- Joins three tubes at the bottom of a drone's landing gear.
- Datum: where the leg's axis meets the skid's, 45 mm above the floor; x and y point outward.
- Leg: 25 mm tube, rising along (-0.22, -0.12, 0.97), its end 17 mm above the datum.
- Skid: 20 mm tube along x, from inboard to x = 18.
- Cross tube: 20 mm, along y, 25 mm below the datum. In one foot in two it runs in from the opposite foot; in the other it is a stub that starts at y = -18. It ends in a rubber bumper that starts at y = 82 and is what touches the floor.
- One foot in two also carries a drain cock, on a 12 mm wide clip for 32 mm round, about the leg, its lower edge 46 mm above the datum.
- Landing on two feet: 152 N upward and 76 N sideways at the bumper.
- Tubes must be replaceable. Mud, spray.
- 120 a year.

Three tubes meet here in three directions, one of them leaning two ways. Machining that from solid would take several set-ups, so I sinter it in PA12 as one piece.

Each tube gets a sleeve with a 3.35 mm wall. That makes the leg's sleeve 32 mm outside, which is what the drain cock's clip needs. The leg sits 44 mm deep, and the two lower sleeves are 62 mm long, so they take the landing's bending over a good length. All three tube bores have 0.3 mm of play.

The skid and the cross tube pass one above the other with 5 mm between them. A rounded block, 33 mm square, ties the sleeves together round the crossing. It ends 2 mm above the floor, so the rubber bumper takes the ground first.

One M3 bolt through each sleeve holds its tube, in a round boss that gives head and nut a flat seat. At this foot each tube comes free by undoing one bolt.

CAD program (FreeCAD, mm):

```python
"""End foot."""

import FreeCAD as App
import Part
from FreeCAD import Vector
import math

M3_HOLE = 3.4
SLIP = 0.3  # play in sintered nylon
LEAD_IN = 0.5
BOSS_D = 9
LEG_D = 25
LEG_SPLAY = 14.5
LEG_HEADING = 29
TUBE_D = 20
SKID_Z, STUB_Z, LEG_END_Z = 45, 20, 62
SLEEVE_WALL = 3.5  # from the tube's surface: half the play, and 3.35 of nylon
FOOT_SOCKET = 44
FOOT_IN = 44
FOOT_OUT = 18
FOOT_SCREW = 31
X, Y, Z = Vector(1, 0, 0), Vector(0, 1, 0), Vector(0, 0, 1)


def peg(at, way, d, length):
    return Part.makeCylinder(d / 2, length, at, way)


def lead_in(at, way, d):
    return Part.makeCone(d / 2 + LEAD_IN, d / 2, LEAD_IN, at, way)


def seat_bore(at, way, d, length, through=False):
    """A bore that takes a tube, pin or bush, with a lead-in at each mouth."""
    tools = [peg(at, way, d, length), lead_in(at, way, d)]
    if through:
        tools.append(lead_in(at + way * length, -way, d))
    return tools


def rounded(at, length, width, height, radius):
    box = Part.makeBox(length, width, height, at - Vector(length / 2, width / 2, 0))
    return box.makeFillet(radius, [e for e in box.Edges if e.BoundBox.ZLength > height / 2])


SLEEVE_D, LEG_SLEEVE = TUBE_D + 2 * SLEEVE_WALL, LEG_D + 2 * SLEEVE_WALL
SEAT_R, LEG_SEAT_R = SLEEVE_D / 2 + 0.5, LEG_SLEEVE / 2 + 0.5  # seats for the bolts on the sleeves


def bolt_seat(at, way, r, d):
    return peg(at - way * r, way, d, 2 * r)


# The leg's own z points up the leg, its x the way the leg splays. Its axis meets the skid's at the origin.
leg = App.Rotation(Z, LEG_HEADING) * App.Rotation(Y, -LEG_SPLAY)
up, stub = leg.multVec(Z), Z * (STUB_Z - SKID_Z)
end = up * ((LEG_END_Z - SKID_Z) / math.cos(math.radians(LEG_SPLAY)))

bolts = [
    (end + up * (FOOT_SOCKET / 2), leg.multVec(X), LEG_SEAT_R),
    (X * -FOOT_SCREW, Y, SEAT_R),
    (stub + Y * FOOT_SCREW, X, SEAT_R),
]

part = peg(Vector(0, 0, 0), up, LEG_SLEEVE, end.Length + FOOT_SOCKET)
solids = [
    peg(X * FOOT_OUT, -X, SLEEVE_D, FOOT_OUT + FOOT_IN),
    peg(stub - Y * FOOT_OUT, Y, SLEEVE_D, FOOT_OUT + FOOT_IN),
    rounded(Z * (2 - SKID_Z), LEG_SLEEVE + 1, LEG_SLEEVE + 1, SKID_Z + 3, 12),
]
solids += [bolt_seat(at, way, r, BOSS_D) for at, way, r in bolts]
for solid in solids:
    part = part.fuse(solid).removeSplitter()

tools = [bolt_seat(at, way, r, M3_HOLE) for at, way, r in bolts]
tools += seat_bore(end + up * FOOT_SOCKET, -up, LEG_D + SLIP, FOOT_SOCKET)
tools += seat_bore(X * FOOT_OUT, -X, TUBE_D + SLIP, FOOT_OUT + FOOT_IN, through=True)
tools += seat_bore(stub - Y * FOOT_OUT, Y, TUBE_D + SLIP, FOOT_OUT + FOOT_IN, through=True)
for tool in tools:
    part = part.cut(tool)

result = part.removeSplitter()
Part.show(result)
```
